The highest jet of an oil diffusion pump needs a cap that turns vapour down onto the cooled wall, under a cold copper hood that it must never touch. From the cap's seat on the jet head, the head's neck is 31 mm outside with vapour holes from 10.5 mm down, and its shoulder is rounded at 4 mm about a ring 45 mm across, 27.9 mm down; the hood's inside widens from 32 mm, 13.5 mm up, to 82 mm, 32.5 mm down, then runs straight to 40.5 mm down, and the wall is 220 mm in bore, cooled to 189 mm down. An M6 tie rod with a 22 mm washer and two thin nuts, the lower finger tight and the upper locked against it, holds the cap against an inrush of air, and undoing them must free it for cleaning. It needs a throat of about 1.7 mm, in silicone oil vapour at 240 °C; yearly quantity 300.

Two things limit the cone from either side: a 1.7 mm throat at the head's shoulder, and the cold hood outside. A steep cone meets both. It runs out 19.7 mm in 29 mm of fall to a 71 mm lip, passes the shoulder at 1.7 mm, and stays 4.7 mm or more inside the hood. Extended, it meets the wall about 147 mm below the seat, within the cooled length.

A throat this narrow needs good centring, since 0.3 mm of shift is already a noticeable share of it. The cap therefore has a register of 31.6 mm bore, 0.3 mm a side on the neck. It is 8 mm deep and stops 2.5 mm above the vapour holes.

The top is flat for the washer, with a 6.6 mm hole for the tie rod. Nothing is welded, so the cap lifts off once the hood is unscrewed and taken out and the nuts are undone. I spin it from 1 mm 304 stainless, with 3 mm corner radii on the chuck side.

CAD program (FreeCAD, mm):

```python
"""Jet cap."""

import FreeCAD as App
import Part
from FreeCAD import Vector
import math

SHEET = 1
ROD_HOLE = 6.6
HEAD_NECK = 14.5
HEAD_LIP = (21, 37)  # out from the neck and down, for a throat of about 1.7
SPIN_R = 3
NEST = 0.3


def umbrella(neck, z=0, lip=HEAD_LIP):
    """What sits at z on a nozzle: register, and the cone that is the outer wall of the throat."""
    return [(neck + SHEET + NEST, z), (neck + SHEET + NEST, z - 8), (neck + lip[0], z - lip[1])]


JET_CAP = [(ROD_HOLE / 2, 0), *umbrella(HEAD_NECK)]


def rounded(points):
    """Edges through start, (tangent, middle, tangent) of each bend, and end."""
    edges = [Part.makeLine(points[0], points[1])]
    for i in range(1, len(points) - 1, 3):
        edges.append(Part.Arc(*points[i:i + 3]).toShape())
        edges.append(Part.makeLine(points[i + 2], points[i + 3]))
    return edges


def spun(profile, t=SHEET):
    """Section of a spinning, from its inside profile."""
    corners = [Vector(x, 0, z) for x, z in profile]
    along = [(b - a).normalize() for a, b in zip(corners, corners[1:])]
    out = [Vector(-d.z, 0, d.x) for d in along]  # to the left of each leg

    inside = [corners[0]]
    normals = [out[0]]
    for i, corner in enumerate(corners[1:-1]):
        d0, d1 = along[i], along[i + 1]
        n0, n1 = out[i], out[i + 1]
        middle = (n0 + n1).normalize()
        setback = SPIN_R * math.tan(d0.getAngle(d1) / 2)
        side = 1 if d1.dot(n0) < 0 else -1  # 1 where the bend turns right
        start = corner - d0 * setback
        inside += [start, start + (middle - n0) * (side * SPIN_R), corner + d1 * setback]
        normals += [n0, middle, n1]
    inside.append(corners[-1])
    normals.append(out[-1])

    outside = [p + n * t for p, n in zip(inside, normals)]
    edges = rounded(inside)
    edges.append(Part.makeLine(inside[-1], outside[-1]))
    edges += reversed(rounded(outside))
    edges.append(Part.makeLine(outside[0], inside[0]))
    return Part.Face(Part.Wire(edges))


result = spun(JET_CAP).revolve(Vector(0, 0, 0), Vector(0, 0, 1), 360)
Part.show(result)
```
